The finger hook of a hand pipette is cored out from above. This lid closes the hollow and hides a moulding stub in it. It carries no working load.

Datum: the centre of a slot in the hollow's floor, on the floor's underside. x runs toward the thumb button, z up, in mm.

- Rebate: x -14.5 to 12.5, 17.8 wide at the button end, 11.2 at the other, corners 1.8 and 4.5.
- Its seat passes through (x, z) = (-11.9, -5.2), (-8.9, 0), (-4.4, 3.4), (1.5, 4.6), (12.5, 3.7).
- Slot: 4.25 along x, 3.7 across; beneath the floor it widens to 4.9.
- Stub: at x 4.8, 3.3 across, up to z 5.7.

The finger rests on the hook's underside, about 1.5 below the datum, and should feel nothing there. Expect 70% ethanol and autoclaving at 121 °C. We need 20,000 a year.

The lid has to close the hollow, clear the stub and stay on through steam, without reaching the finger below. I injection mould it in PP, which stands ethanol and 121 °C and bends enough to snap in.

Its outline follows the rebate with 0.125 mm of play all round. It is about 2 mm thick, with a top crowned by 0.5 mm. A dimple underneath clears the stub by 0.1 mm, so the lid rests on its seat.

Two tongues, 4 mm wide and 1.1 mm thick, go down the slot, and their barbs hook 0.35 mm behind its sides. About 4.6 mm of each bends, so the strain is 1.5 x 1.1 x 0.35/4.6² = 2.7%, which PP takes. The barbs lie 0.15 mm below the floor, which lets them spring out fully. The tongues end 1.2 mm below the datum, short of the hook's underside. Two side actions in the mould form the barbs.

The model, in CadQuery:

```python
"""Hook cover."""

import math

import cadquery as cq

PLAY = 0.25
BARB, SNAP_PLAY = 0.4, 0.15  # the cover's barbs, and the room that lets a square barb spring out
GRIP_R = 13
COVER_ROOT = 12.5
COVER_END = -14.5
COVER_W = 17.8
COVER_TOP = [(-13.5, -5.2), (-10.4, 1.2), (-5.2, 5.4), (1.5, 6.8), (13.2, 5.7)]
COVER_SEAT = [(-11.9, -5.2), (-8.9, 0), (-4.4, 3.4), (1.5, 4.6), (13.2, 3.6)]
TONGUE_W, TONGUE_T, TONGUE_Y, TONGUE_L, BARB_L = 4, 1.1, 1.8, 5, 1.2
SPRUE_X, SPRUE_R, SPRUE_Z = 4.8, 1.8, 5.7  # the stub of the handle's sprue, in a dimple of the cover


def between(curve, z, y=0):
    """The side view of all that lies between a curve and the level z, and a little ahead of it."""
    (x0, z0), (x1, _) = curve[0], curve[-1]
    return (
        cq.Workplane("XZ", origin=(0, y, 0))
        .spline(curve)
        .lineTo(x1, z)
        .lineTo(x0 - 3, z)
        .lineTo(x0 - 3, z0)
        .close()
    )


def pad(root, end, wide, nose_r, root_r, height):
    """A tongue along X that narrows from its root to a round nose."""
    root_y = wide / 2
    end_y = root_y - (root - end) / math.tan(math.radians(83))
    return (
        cq.Workplane("XY")
        .polyline([(root, -root_y), (root, root_y), (end, end_y), (end, -end_y)])
        .close()
        .extrude(height, both=True)
        .edges("|Z and <X")
        .fillet(nose_r)
        .edges("|Z and >X")
        .fillet(root_r)
    )


def cover_pad(inset, height):
    return pad(COVER_ROOT - inset, COVER_END + inset, COVER_W - 2 * inset, 4.5 - inset, 1.8 - inset, height)


low, inner, barb = COVER_SEAT[0][1] - 1, TONGUE_Y - TONGUE_T, TONGUE_Y + BARB
tongue = [(inner - 0.1, TONGUE_L), (inner, -BARB_L), (TONGUE_Y - 0.1, -BARB_L), (barb, -SNAP_PLAY - 0.3), (barb, -SNAP_PLAY),
          (TONGUE_Y, -SNAP_PLAY), (TONGUE_Y, TONGUE_L)]

sections = [between([(x + sag, z - sag) for x, z in COVER_TOP], low, y).val() for y, sag in ((-9, 0.5), (0, 0), (9, 0.5))]
part = (
    cq.Workplane(obj=cq.Solid.makeLoft(sections))
    .intersect(between(COVER_SEAT, 2 * TONGUE_L).extrude(GRIP_R, both=True))
    .intersect(cover_pad(PLAY / 2, 2 * TONGUE_L))
)
for side in (1, -1):
    part = part.union(
        cq.Workplane("YZ").polyline([(side * y, z) for y, z in tongue]).close().extrude(TONGUE_W / 2, both=True)
    )

result = part.cut(
    cq.Workplane(obj=cq.Solid.makeCone(SPRUE_R + 0.6, SPRUE_R + 0.1, SPRUE_Z + 0.1, pnt=cq.Vector(SPRUE_X, 0, 0)))
)
```
